Please design the plate that joins a cobot arm to its lifting column; 300 a year. Datum: column axis, z = 0 at the arm's seat.

Above: the arm's foot, a ring of 150 inside and 190 outside, with four M8 x 35 screws (24 of it in the foot) at 0, 90, 180 and 270 degrees on a 170 circle, and 8 mm dowels at 20 and 160 degrees.

Below, at z = -12: an aluminium tube, 129 square, with M6 threads in its solid corners, 73 out along each diagonal and 10.5 to either side. Two 5 mm dowels sit 74 out, at 45 and 225 degrees.

A flat bar bears on the plate at x = -119.5, with M5 screws at y = 9 and 42, z = -6. Two clips for a cable hang beneath at (-56, 92) and (40, 92), M4.

Loads: 300 N m tilting, 400 N m twisting. Indoors.

Twisting decides the fastening to the arm. 400 N m on four M8, 85 mm from the axis, is 400 / (4 x 0.085) = 1180 N of grip at each. With a friction of 0.15 that takes 7800 N of clamping per screw, which an M8 of class 8.8 can give. Tilting asks less: 300 N m over the 170 mm circle puts up to 1800 N on one M8. A 12 mm plate of 6061-T6 gives those screws 11 mm of thread, with no inserts or nuts.

The plate is 200 mm wide, 5 mm beyond the foot each side. On one side it runs out to x = -119.5, where the bar is screwed to its edge. There is a third M5 thread at y = 85 in that edge.

The eight M6 heads reach 80 mm from the axis, under the foot's ring, so they are countersunk 0.2 mm below the surface. For twist, two 5 mm dowels back up the screws' grip. Alone they would carry 400 / (2 x 0.074) = 2700 N each, or 138 MPa. Their holes are reamed through plate and tube together, since neither would otherwise line up closely enough.

It is milled from both sides, drilled in a jig, tumbled and anodised.

The part in CadQuery (millimetres):

```python
"""Adapter plate."""

from math import cos, radians, sin
import cadquery as cq

BOTH = (-1, 1)
PITCH = {3: 0.5, 4: 0.7, 5: 0.8, 6: 1, 8: 1.25, 10: 1.5}
TAP_DRILL = {3: 2.5, 4: 3.3, 5: 4.2, 6: 5, 8: 6.8, 10: 8.5}
CLEAR = {3: 3.4, 4: 4.5, 5: 5.5, 6: 6.6, 8: 9, 10: 11}
RUN_OUT = 3  # pitches of drilled hole under a blind thread
SUNK_HEAD = 2.24  # ISO 10642 head, in thread diameters
FOOT_PCD = 170
FOOT_PIN = 8
FOOT_BOLTS = [(FOOT_PCD / 2 * cos(radians(a)), FOOT_PCD / 2 * sin(radians(a))) for a in range(0, 360, 90)]
FOOT_PINS = [(FOOT_PCD / 2 * cos(radians(a)), FOOT_PCD / 2 * sin(radians(a))) for a in (20, 160)]
COLUMN_T = 12
OUTER_SIZE = 163
INNER_PORT = 74
ADAPTER, ADAPTER_EDGE_HOLES = 200, (9, 42, 85)
CLIP_Y, CLIP_THREAD = 92, 8
CLIP_SCREWS = [(x, CLIP_Y) for x in (-56, 40)]
END_PIN = (5, 16)
PIN_TO_SCREW = 10.5
DUCT = (30, 20)
ANCHOR_T = 8
CHAIN_X = -OUTER_SIZE / 2 - ANCHOR_T - DUCT[0] / 2
BAR_X = CHAIN_X - DUCT[0] / 2


def circle_of(pcd, count, start=0):
    return [(pcd / 2 * cos(radians(start + k * 360 / count)), pcd / 2 * sin(radians(start + k * 360 / count))) for k in range(count)]


def tapped(body, face, points, m, depth):
    """Blind threaded holes from a workplane whose normal points into the body."""
    return (
        body.copyWorkplane(face).pushPoints(points).circle(m / 2).cutBlind(depth)
        .copyWorkplane(face).pushPoints(points).circle(TAP_DRILL[m] / 2).cutBlind(depth + RUN_OUT * PITCH[m])
    )


def in_corners(r, aside):
    return [
        (r * cos(radians(a)) - aside * sin(radians(a)), r * sin(radians(a)) + aside * cos(radians(a)))
        for a in range(45, 360, 90)
    ]


HEAD_SCREWS = [p for j in BOTH for p in in_corners(INNER_PORT - 1, PIN_TO_SCREW * j)]
HEAD_PINS = circle_of(2 * INNER_PORT, 4, 45)[::2]
ADAPTER_EDGE = [(y, 0) for y in ADAPTER_EDGE_HOLES]

top = cq.Workplane("XY")
underside = cq.Workplane("XY", origin=(0, 0, -COLUMN_T))
edge = cq.Workplane("YZ", origin=(BAR_X, 0, -COLUMN_T / 2))

plate = (
    cq.Workplane("XY", origin=((ADAPTER / 2 + BAR_X) / 2, 0, -COLUMN_T))
    .box(ADAPTER / 2 - BAR_X, ADAPTER, COLUMN_T, centered=(True, True, False))
    .edges("|Z").fillet(6)
)
plate = tapped(plate, underside, CLIP_SCREWS, 4, CLIP_THREAD)
plate = (
    plate.copyWorkplane(top)
    .pushPoints(FOOT_BOLTS).hole(8)
    .copyWorkplane(top)
    .pushPoints(FOOT_PINS).hole(FOOT_PIN)
    .copyWorkplane(top)
    .pushPoints(HEAD_SCREWS).cskHole(CLEAR[6], SUNK_HEAD * 6 + 2 * 0.2, 90)
    .copyWorkplane(top)
    .pushPoints(HEAD_PINS).hole(END_PIN[0])
)
plate = tapped(plate, edge, ADAPTER_EDGE, 5, 9)

result = plate
```
